- One of a facing pair of jaws that hold a cable where it enters the shell of a pool robot.
- Datum: the shell's inner face and the cable's axis; depths run into the robot.
- Between the jaws is a soft sleeve, 17 mm across and 9 mm long below the shell. It lies about 0.4 mm loose all round a 12 mm cable.
- An M4 screw stands out of the shell 14.5 mm from the axis. A thin nut, 7 mm across its flats and 2.2 mm high, locks it there, between two stubs of the shell that keep it from turning. They are as high as the nut and measure 10.4 mm over both. A second nut can draw the jaw up.
- Behind the jaw are two ribs of the shell, 15 mm apart. Their edges lie 20 mm from the axis at the shell and slope outward at 20° with depth.
- The pair must hold a pull of 100 N on the cable.
- Flooded, chlorinated water, 0 to 45 °C.
- 40,000 a year.

The screw pulls along the cable, but the grip must be across it. The jaw is therefore a wedge: its back slopes at the ribs' 20°, and as the nut draws it up, the ribs push it inward.

At a friction of 0.3, 100 N needs 100 / (2 × 0.3) = 167 N from each jaw. With the rubbing on both its sides, that takes about 175 N in the screw, which an M4 gives easily.

The jaw is 8 mm high, so the sleeve passes right through it, and 19 mm wide, so it bears on both ribs. Its hollow is cut for 14 mm across and bites 1.5 mm into the sleeve. The screw's hole is a slot 1.5 mm longer than it is wide, so that the jaw can travel. A pocket 4.4 mm deep clears the thin nut and the stubs beside it.

The hollow sets how far the jaw can bite: once its upper face meets the shell, the nut only presses the jaw against the shell. The sleeve's play takes 0.4 mm of the bite. A hollow for 15 mm, with a bite of 1 mm, would leave at most 0.6 mm to squeeze the cable, and no travel to make up for a slim sleeve or a soft jacket. The hollow for 14 mm leaves up to 1.1 mm. No sum here shows that this gives the 167 N, so a pull of 100 N on a clamped cable must still show that it holds.

ABS is stiff enough, and the piece sees no sun. It is injection moulded, parted at the face the nut bears on.

The model, in build123d:

```python
"""Cable clamp. A jaw with a sloping back. Its nut draws it up the shell's ribs, so that it squeezes the sleeve (the tail) into the cable's jacket.
The origin lies on the cable's axis at the shell's inner face; z points out of the robot, so depths are negative."""

from math import radians, tan
from build123d import *

SEAT_BOLT = 14.5
CLEAR_D = 4.6
TAIL_D = 17
JAW_T = 8
JAW_W = 19
JAW_BACK = 20
JAW_SLOPE = 20
JAW_BITE = 1.5  # with the jaw up against the shell; the sleeve's play takes 0.4 of it
THIN_NUT_T = 2.2


def rise(angle):
    return tan(radians(angle))


def face(points, plane=Plane.XZ):
    """A flat outline through (a, b), or (a, b, corner radius)."""
    clockwise = sum(p[0] * q[1] - p[1] * q[0] for p, q in zip(points, [*points[1:], points[0]])) < 0
    shape = Face(Wire.make_polygon([(p[0], p[1], 0) for p in (points[::-1] if clockwise else points)]))
    for a, b, *radius in points:
        if radius:
            shape = shape.fillet_2d(radius[0], [shape.vertices().sort_by_distance((a, b, 0))[0]])
    return plane * (shape if shape.normal_at().Z > 0 else -shape)


def post(at, d, length, draft=0.6):
    """A boss or pin that is d across at z = 0 of its place, and grows upward with its draft."""
    return at * Solid.make_cone(d / 2, d / 2 + length * rise(draft), length)


with BuildPart() as clamp:
    with BuildSketch(Plane.XY.offset(-JAW_T)):
        Rectangle(3 * JAW_BACK, JAW_W)
    extrude(amount=JAW_T, taper=1)
    extrude(face([(1.2, 0), (JAW_BACK, 0), (JAW_BACK + JAW_T * rise(JAW_SLOPE), -JAW_T), (1, -JAW_T)]), JAW_W, both=True, mode=Mode.INTERSECT)
    add(post(Pos(0, 0, -JAW_T), TAIL_D - 2 * JAW_BITE, JAW_T), mode=Mode.SUBTRACT)
    with BuildSketch(Plane.XY.offset(-JAW_T)):
        with Locations((SEAT_BOLT - JAW_BITE / 2, 0)):
            SlotCenterToCenter(JAW_BITE, CLEAR_D)
    extrude(amount=JAW_T, taper=-1, mode=Mode.SUBTRACT)
    with BuildSketch(Plane.XY.offset(-2 * THIN_NUT_T)) as pocket:  # cored out round the nut that locks the screw to the shell
        Rectangle(JAW_BACK - 1.3, JAW_W - 4.6, align=(Align.MIN, Align.CENTER))
        Circle(TAIL_D / 2 + 0.8, mode=Mode.SUBTRACT)
        fillet(pocket.vertices(), 0.8)
    extrude(amount=2 * THIN_NUT_T, taper=-1, mode=Mode.SUBTRACT)

result = clamp.part
```
